- Socket for a pull-out arm, inside the round shoulder of a desk figure. One arm carries a seam ripper, whose blade must be covered when stowed.
- Datum: the mouth face and the arm's axis.
- Arm: a plug 6 mm across and 6 long, with a bead 0.15 proud from 4.2 to 4.6 mm in. Its 8 mm shoulder stops at the mouth. It turns, stays where it is turned, and pulls out with 5 to 12 N.
- Blade: from the plug's end to 24 mm in, within 5 mm across.
- Shoulder: a 9.2 mm bore, widened by 0.3 a side near the mouth. Its centre is 13.2 mm in, its back wall 25.5 mm in. It is a 28.6 mm ball with a 2 mm wall, closed round the socket in two halves. Towards the hand it runs out into a snout, whose end wall begins 0.1 mm beyond the mouth and has an 8.2 mm hole for the arm.
- A three-cornered window in the ball's outer side has corners 20.2, 18.2 and 9.2 mm in, and 10.4, 6.4 and 11.4 mm off the axis. The socket may use it against turning.
- Two per figure: 60,000 a year.

The plug needs a spring that grips it all the time and gives a little more for the bead. I use an ABS tube, 9 mm outside, with a slit 1.2 mm wide that runs 17 mm in from the mouth and makes two jaws.

Each jaw's bore is drawn inwards, so that it presses 0.15 mm on the plug and holds its turn. When the bead passes, each jaw gives 0.3 mm. It strains most with the bead at the step, 3.8 mm in. A jaw is half a ring, and its slit edges, which strain most, lie 2.25 mm from its neutral axis. It is 13.2 mm long there, so the strain is 3 × 2.25 × 0.3 / 13.2² = 1.2%. The key's ledge braces one jaw from 14.2 mm in. If nothing gives there, that jaw is only 10.4 mm long and strains 3 × 2.25 × 0.3 / 10.4² = 1.9%, only just below the 2% or more at which ABS yields. The bead then rests behind a step 3.8 mm in.

The tube is 24.5 mm long and covers the blade's tip by 0.5 mm. Its rear bore is about 7 mm across, wide enough for the blade at any angle.

A key on its side stands in the ball's window with 0.2 mm of play and stops the sheath from turning with the arm. Two side cores, one from each end, form the bores.

The model, in OpenSCAD:

```openscad
/* Sheath. The forearm's socket, slit into two springy jaws. Its key stands in the pod's window, so that it can't turn.

The pod is the shoulder's ball, and its centre is the origin. The arm's axis is y, with the mouth face at y = -13.2; the window faces +z. */

$fn = 96;

THIN = 1.5;  // the ledge that joins the key to the tube
LEAD = 0.4;  // lead-in chamfers
POD_R = 14.3;
WINDOW = [[-10.4, 7, 1.2], [-6.4, 5, 1.2], [-11.4, -4, 0.6]];  // the sheath's key stands in it: x, y, corner radius
SHEATH_D = 9;
SHEATH_Y = [-13.2, 11.3];
SHEATH_MOUTH = 3.8;
SLIT = [1.2, 17];
JAW_SET = 0.15;
PLUG_D = 6;
PLUG_BEAD = 0.15;
eps = 0.01;

function lean(depth, angle) = abs(depth) * tan(angle);

function xy(p) = [p[0], p[1]];

function unit(v) = v / norm(v);

// The centre of the rounding at corner i of an outline of [x, y, corner radius].
function corner_centre(points, i) =
    let (
        n = len(points),
        p = xy(points[i]),
        a = unit(xy(points[(i + 1) % n]) - p),
        b = unit(xy(points[(i + n - 1) % n]) - p)
    )
    p + points[i][2] * (a + b) / abs(cross(a, b));

// z towards the hand
module along_arm() {
    rotate([90, 0, 0]) children();
}

// A profile of [radius, z], revolved about z.
module turned(points) {
    rotate_extrude() polygon(points);
}

// The mouth that the forearm's bead snaps through, and the room behind it.
// Each jaw is drawn in, and presses at its middle.
module sheath_bores() {
    mouth = -SHEATH_Y[0];
    end = -SHEATH_Y[1];
    r = PLUG_D / 2 + PLUG_BEAD + 0.1;
    step = mouth - SHEATH_MOUTH;
    shift = r - PLUG_D / 2 + JAW_SET;

    module jaw() {
        turned([
            [0, mouth + eps], [r + LEAD, mouth + eps], [r + LEAD, mouth], [r, mouth - 2 * LEAD],
            [r, step], [r + shift, step - 0.5], [r + shift, step - 0.5 - eps], [0, step - 0.5 - eps]
        ]);
    }

    intersection() {
        translate([shift, 0, 0]) jaw();
        translate([-shift, 0, 0]) jaw();
        translate([0, 0, step - 1]) cylinder(h = mouth - step + 2, d = 2 * r + 0.2);
    }
    // room
    turned([
        [0, step - 0.5], [r + 0.15, step - 0.5], [r + 0.35, end],
        [r + 0.35, end - eps], [0, end - eps]
    ]);
}

module key(gap = 0.2, draft = 0.6) {
    intersection() {
        hull()
            for (i = [0 : len(WINDOW) - 1])
                translate(corner_centre(WINDOW, i))
                    cylinder(
                        h = POD_R,
                        r1 = WINDOW[i][2] - gap,
                        r2 = WINDOW[i][2] - gap - lean(POD_R, draft)
                    );
        sphere(r = POD_R - 1.1, $fn = 160);  // below the pod's skin
    }
}

difference() {
    union() {
        along_arm()
            translate([0, 0, -SHEATH_Y[1]])
                cylinder(h = SHEATH_Y[1] - SHEATH_Y[0], d = SHEATH_D);
        translate([-9.8, 1, 0]) cube([6.8, 4, THIN]);
        key();
    }
    along_arm() sheath_bores();
    translate([-SLIT[0] / 2, SHEATH_Y[0] - 1, -SHEATH_D])
        cube([SLIT[0], SLIT[1] + 1, 2 * SHEATH_D]);
}
```
